This plate closes a hollow, steam-heated shoulder form from below. Datum: post axis, x outward, y rearward; mm, rounded.

- Form's rim: y -96 to 86; x -52 to 80 in front, -79 to 90 behind, sides slightly bowed. M5 threads at (-49, -82), (-71, 68), (84, 66), (-12, 81), (62, -91), (10, -91). 5 mm dowels at (36, -91), (-40, 81).
- Post flange below: M8 screws at (57, ±25), (20, -59), (-22, -59), reaching 9 in. Its 50 mm vacuum duct is at the datum.
- Heater above: covers x 11 to 71, y ±45; M5 screws at (41, ±36), reaching 6 in; G1/4 steam ports at (19, 63), (63, 63).

A head presses with 1.87 kN, 40° off upright toward +x. About 160 °C. Air may pass only through the duct: the rim has a 0.5 mm gasket, and the port threads have sealant. 40 a year.

Thickness comes from the blind threads. An M8 hole for 9 mm of screw is drilled 14 mm deep plus a 2 mm point. A 20 mm plate keeps 4 mm above it, so no air leaks in past the screws; a 15 mm plate would be pierced.

Aluminium 6061 spreads the heat and grows like the cast form above it. The outline is laser cut 0.5 mm inside the rim, and the threads are made in a jig.

Of the press force, 1,200 N pushes across the joint. Two dowels take it, about 10 MPa on the plate, so the M5 screws only clamp. The dowel holes are reamed with the form screwed on, so plate and form stay a pair.

The vacuum opening, 42 x 60 mm at x = -13, has to lie beside the heater. It leaves about 70 % of the duct's bore open, which I accept.

The model, in FreeCAD:

```python
"""Buck plate right. All sizes are those of the left plate, with x inward; the last step mirrors it to x outward. The plate's z = 0 is its underside; the form's outlines count z from the form's rim."""

import math
import FreeCAD as App
import Part
from FreeCAD import Vector

UP = Vector(0, 0, 1)
DOWN = Vector(0, 0, -1)
G14 = 13.16
THREADS = {4: (0.7, 3.3), 5: (0.8, 4.2), 6: (1, 5), 8: (1.25, 6.8), 10: (1.5, 8.5), G14: (1.337, 11.8)}  # pitch, tap drill
CLEAR = {3: 3.4, 4: 4.5, 5: 5.5, 6: 6.6, 8: 9, 10: 11}
FLANGE_SCREWS = ((-57, -25), (-57, 25), (-20, -59), (22, -59))
SUCTION_SIZE, SUCTION_X = (42, 60), 13
BUCK_Y = (-105, 95)
BUCK_EDGE_R = 5
BUCK_FRONT = ((-106, -60), (-94, -15), (-76, 27), (-50, 66), (-16, 93), (17, 100), (44, 84), (56, 48), (60, 0), (63, -60))  # (x, z) over the padding
BUCK_REAR = ((-100, -60), (-98, 10), (-93, 75), (-73, 132), (-38, 168), (4, 180), (44, 160), (72, 105), (86, 25), (92, -60))
BUCK_BELLY = 0.025
TOP_PAD_T, COVER_T, FELT_T, BUCK_WALL = 2, 1, 6, 10
PADDING = TOP_PAD_T + COVER_T + FELT_T
DOWEL = (5, 20)
LID_T = 20
HEAT_SCREW_X = (-36, 36)
LOOP_PITCH = 44
LOOP_PORT_X = -63


def spot(place, *point):
    return place.multVec(Vector(*point))


def aim(place, way=UP):
    return place.Rotation.multVec(way)


def slope(degrees):
    return math.tan(math.radians(degrees))


BUCK_HEATER = App.Placement(Vector(-41, 0, 0), App.Rotation(Vector(0, 0, 1), -90) * App.Rotation(Vector(1, 0, 0), 180))


def hole(where, d, depth, along=DOWN, **more):
    return dict(at=Vector(*where), along=along, d=d, depth=depth, **more)


def bored(where, d, wall, along=DOWN, **more):
    """A drilled hole through a wall."""
    return hole(where, d, wall + 1, along, **more)


def reamed(where, d, wall, along=DOWN):
    return hole(where, d - 0.3, wall + 3, along, ream=d, countersink=d + 1)


def tapped(where, size, length, along=DOWN):
    """A tapped hole that takes a screw over that length."""
    pitch, core = THREADS[size]
    return hole(where, core, length + 4 * pitch, along, tap=size, tap_depth=length + 2 * pitch)


def drill(part, holes):
    """Cuts drilled, tapped, reamed and countersunk holes, all upright, into the part."""
    cutters = []
    for h in holes:
        core, wide = h["d"] / 2, h.get("tap", h.get("ream", h["d"])) / 2
        sink, step = h.get("countersink", 2 * wide) / 2, h.get("tap_depth", h["depth"])
        outline = [(0, 0), (sink, 0), (wide, sink - wide), (wide, step), (core, step), (core, h["depth"]), (0, h["depth"] + core / slope(59))]
        points = [h["at"] + Vector(r, 0, 0) + h["along"] * z for r, z in dict.fromkeys(outline)]
        face = Part.Face(Part.makePolygon(points + points[:1]))
        cutters.append(face.revolve(h["at"], h["along"], 360))
    return part.cut(cutters)


def buck_arch(y):
    """The padded buck's outline across y."""
    f = (y - BUCK_Y[0]) / (BUCK_Y[1] - BUCK_Y[0])
    belly = 1 + 4 * BUCK_BELLY * f * (1 - f)
    points = [Vector((a + (c - a) * f) * belly, y, b + (d - b) * f) for (a, b), (c, d) in zip(BUCK_FRONT, BUCK_REAR)]
    curve = Part.BSplineCurve()
    curve.interpolate(Points=points, Parameters=[float(i) for i in range(len(points))])
    return curve.toShape()


def buck_point(t, y, inset):
    """The point that lies inset under the padding at t of the way over the arch."""
    arch, beside = buck_arch(y), buck_arch(y + 1)
    u = arch.getParameterByLength(t * arch.Length)
    p = arch.valueAt(u)
    q = beside.valueAt(beside.getParameterByLength(t * beside.Length))
    normal = arch.tangentAt(u).cross(q - p).normalize()
    flat = Vector(normal.x, 0, normal.z)
    return p - flat * (inset / flat.Length ** 2)


def buck_edge(y, inset, side, z=0):
    """(x, y) where the flank on that side (-1 outer, 1 inner) passes the height z."""
    low, high = (1 + side) / 2, 0.5
    for _ in range(14):
        middle = (low + high) / 2
        low, high = (middle, high) if buck_point(middle, y, inset).z < z else (low, middle)
    return round(buck_point(low, y, inset).x, 1), y


def buck_plan(inset):
    """The outline that lies inset under the padding at the form's rim, in lines and arcs."""
    rows = (BUCK_Y[0] + inset, 0, BUCK_Y[1] - inset)
    outer, inner = ([Vector(*buck_edge(y, inset, side), 0) for y in rows] for side in (-1, 1))
    return Part.Face(Part.Wire([
        Part.Arc(*outer).toShape(),
        Part.LineSegment(outer[2], inner[2]).toShape(),
        Part.Arc(*inner[::-1]).toShape(),
        Part.LineSegment(inner[0], outer[0]).toShape(),
    ]))


RIM_MIDDLE = PADDING + BUCK_WALL / 2 + 0.3
BUCK_SCREWS = [buck_edge(y, RIM_MIDDLE, 1, 4) for y in (-82, 68)] + [buck_edge(66, RIM_MIDDLE, -1, 4), (12, BUCK_Y[1] - RIM_MIDDLE)] + [(x, BUCK_Y[0] + RIM_MIDDLE) for x in (-62, -10)]
BUCK_DOWELS = [(-36, BUCK_Y[0] + RIM_MIDDLE), (40, BUCK_Y[1] - RIM_MIDDLE)]  # they take the 1200 N that the inner head pushes across the joint
LOOP_PORTS = [(LOOP_PORT_X, -LOOP_PITCH / 2), (LOOP_PORT_X, LOOP_PITCH / 2)]


def heater_holes(place, ports):
    """What a lid needs for its heating set; place lies on its inner face. Only the pipe threads go through."""
    return [tapped(spot(place, x, y, LID_T), G14, LID_T, aim(place, DOWN)) for x, y in ports] + [tapped(spot(place, x, 0, 0), 5, 7, aim(place)) for x in HEAT_SCREW_X]


BUCK_PLATE_HOLES = heater_holes(App.Placement(Vector(0, 0, LID_T), App.Rotation()) * BUCK_HEATER, LOOP_PORTS) + [tapped((x, y, 0), 8, 9, UP) for x, y in FLANGE_SCREWS]
BUCK_PLATE_HOLES += [bored((x, y, LID_T), CLEAR[5], LID_T) for x, y in BUCK_SCREWS] + [reamed((x, y, LID_T), DOWEL[0], LID_T) for x, y in BUCK_DOWELS]


def round_corners(block, r):
    """Rounds the upright edges of a block."""
    return block.makeFillet(r, [e for e in block.Edges if e.BoundBox.ZLength > 1])


def make_buck_plate_left():
    outline = buck_plan(PADDING + 0.5)
    plate = round_corners(outline.extrude(Vector(0, 0, LID_T)), BUCK_EDGE_R + 1)
    width, length = SUCTION_SIZE
    suction = Part.makeBox(width, length, LID_T, Vector(SUCTION_X - width / 2, -length / 2, 0))
    plate = plate.cut(round_corners(suction, 10))
    return drill(plate, BUCK_PLATE_HOLES)


piece = make_buck_plate_left()

result = piece.mirror(Vector(0, 0, 0), Vector(1, 0, 0))
Part.show(result)
```
